- Joins the shelf with pump, flow meter and camera to the frame of a spraying drone.
- Datum: the middle of two screw points on a level seat that faces down. They are at x ±70 and take 4.2 mm tapping screws driven from below.
- The shelf has an upright face, 15 mm ahead of the screw line. It spans x from −106 to +144 and is held by M4 screws at x ±96, 40.8 mm below the seat.
- Load: 0.7 kg, centred about 70 mm ahead of the upright face and at about x +75, with 5 g jolts.
- Splashed with spray liquid and hosed down daily.
- 500 a year.

A level seat and an upright face at right angles call for a plain angle. I cut it by laser from 2 mm 5052-H32 and bend it once, with a 2 mm inner radius. The alloy bends well in this temper, and anodising protects it.

The flange is 168 mm wide and 24 mm deep, with 4.5 mm holes at x ±70. The wall hangs 49.8 mm down. It starts as wide as the flange and steps out to 300 mm, so it backs the whole width of the shelf. The M4 screws pass through 4.5 mm holes, 9 mm above the lower edge.

At 5 g the equipment pulls with 34 N, which is 2.4 N m at the bend. The load hangs to one side, just beyond the screw at x +70, so I count only that half of the bend. Its section is 84 × 2²/6 = 56 mm³, so it sees about 43 MPa, far below the sheet's yield near 190 MPa. Two small windows, 26 × 7 mm, pierce the wall.

The part in build123d (millimetres):

```python
"""Hanger."""

import functools
import math
from build123d import *

ARM_Z = 475
BOX_H = 50
CROSS_Y = 121
FRAME_BOTTOM = ARM_Z - BOX_H / 2
WALL = 2.2
CROSS_SCREW_X = 70
SHEET_T, BEND_R = 2, 2
HANGER_Y, HANGER_W, HANGER_BOTTOM, HANGER_SCREWS = -136, 300, 398, (96, 407)
ALONG_X, ALONG_Y, ALONG_Z = Vector(1, 0, 0), Vector(0, 1, 0), Vector(0, 0, 1)
CUT = Mode.SUBTRACT


def tan(degrees):
    return math.tan(math.radians(degrees))


def both_sides(half):
    """The corners of a symmetric outline, from those of its +x half."""
    return [*half, *((-x, *rest) for x, *rest in reversed(half))]


def oblong(x0, x1, y0, y1, radius=0):
    return [(x0, y0, radius), (x1, y0, radius), (x1, y1, radius), (x0, y1, radius)]


def outline(corners, inset=0.0, plane=Plane.XY):
    """A face through corners (x, y) or (x, y, radius), drawn inset all round."""
    points = [Vector(*c[:2]) for c in corners]
    sense = math.copysign(1, sum(a.cross(b).Z for a, b in zip(points, points[1:] + points[:1])))
    marks = []
    for k, corner in enumerate(corners):
        come, go = (points[k] - points[k - 1]).normalized(), (points[(k + 1) % len(points)] - points[k]).normalized()
        turn = math.atan2(come.cross(go).Z, come.dot(go))
        inward = ALONG_Z.cross(come + go).normalized() * sense
        tip, convex = points[k] + inward * inset / math.cos(turn / 2), math.copysign(1, turn * sense)
        radius = max(corner[2] - convex * inset, 0.3) if corner[2:] and corner[2] else 0
        back = radius * abs(math.tan(turn / 2))
        marks.append((tip - come * back, tip + inward * convex * radius * (1 / math.cos(turn / 2) - 1), tip + go * back))
    edges = []
    for (start, middle, end), following in zip(marks, marks[1:] + marks[:1]):
        if start != end:
            edges.append(Edge.make_three_point_arc(start, middle, end))
        edges.append(Edge.make_line(end, following[0]))
    return Face(Wire(edges)).moved(plane.location)


def prism(corners, z0, z1, draft=0.0, inset=0.0, plane=Plane.XY):
    """The outline drawn out from z0 to z1; with draft it narrows on the way."""
    first = outline(corners, inset, plane.offset(z0))
    if not draft:
        return Solid.extrude(first, plane.z_dir * (z1 - z0))
    return Solid.make_loft([first.outer_wire(), outline(corners, inset + abs(z1 - z0) * tan(draft), plane.offset(z1)).outer_wire()], ruled=True)


def rod(at, way, d, length, draft=0.0):
    """A round boss, pin or hole that starts at a point; with draft it narrows on the way."""
    plane = Plane(Vector(at), z_dir=Vector(way))
    return Solid.make_cone(d / 2, d / 2 - length * tan(draft), length, plane) if draft else Solid.make_cylinder(d / 2, length, plane)


def through(at, way, d, length):
    """A hole that reaches equally far to both sides of a point."""
    return rod(Vector(at) - Vector(way).normalized() * length / 2, way, d, length)


piece = functools.cache


def angle_piece(wall, flange, way):
    """A bent sheet: the wall stands on XZ and is SHEET_T thick toward +y, the flange lies on XY and runs toward +y.
    way is +1 if the wall rises from the flange, -1 if it hangs. Both outlines start where the bend ends."""
    reach, (x0, x1) = BEND_R + SHEET_T, sorted(c[0] for c in flange if c[1] == BEND_R + SHEET_T)
    bend = Solid.revolve(outline(oblong(x0, x1, 0, way * SHEET_T), plane=Plane.XZ.offset(-reach)), -way * 90, Axis((0, reach, way * reach), ALONG_X))
    return [prism(wall, 0, -SHEET_T, plane=Plane.XZ), prism(flange, 0, way * SHEET_T), bend]


BENT = BEND_R + SHEET_T
HANGER_TOP = FRAME_BOTTOM - WALL
HANGER_WALL = both_sides([(HANGER_W / 2, HANGER_BOTTOM - HANGER_TOP, 4), (HANGER_W / 2, -29, 4), (106, -29, 3), (106, -12, 3), (84, -12, 2),
                          (84, -BENT, 0)])
HANGER_FLANGE = both_sides([(84, BENT, 0), (84, 24, 4)])
HANGER_WINDOWS = [oblong(side * 66, side * 92, -30, -23, 2) for side in (-1, 1)]


@piece
def make_hanger():
    """The seat is at z = 0 and the wall's front face at y = 0; ahead is -y. The datum between the two upper screws lies at y = 15."""
    with BuildPart() as hanger:
        add(angle_piece(HANGER_WALL, HANGER_FLANGE, -1))
        add([prism(window, 1, -3, plane=Plane.XZ) for window in HANGER_WINDOWS], mode=CUT)
        add([through((side * CROSS_SCREW_X, -CROSS_Y - HANGER_Y, 0), ALONG_Z, 4.5, 6) for side in (-1, 1)], mode=CUT)
        add([through((side * HANGER_SCREWS[0], 0, HANGER_SCREWS[1] - HANGER_TOP), ALONG_Y, 4.5, 6) for side in (-1, 1)], mode=CUT)
    return hanger.part


result = make_hanger()
```
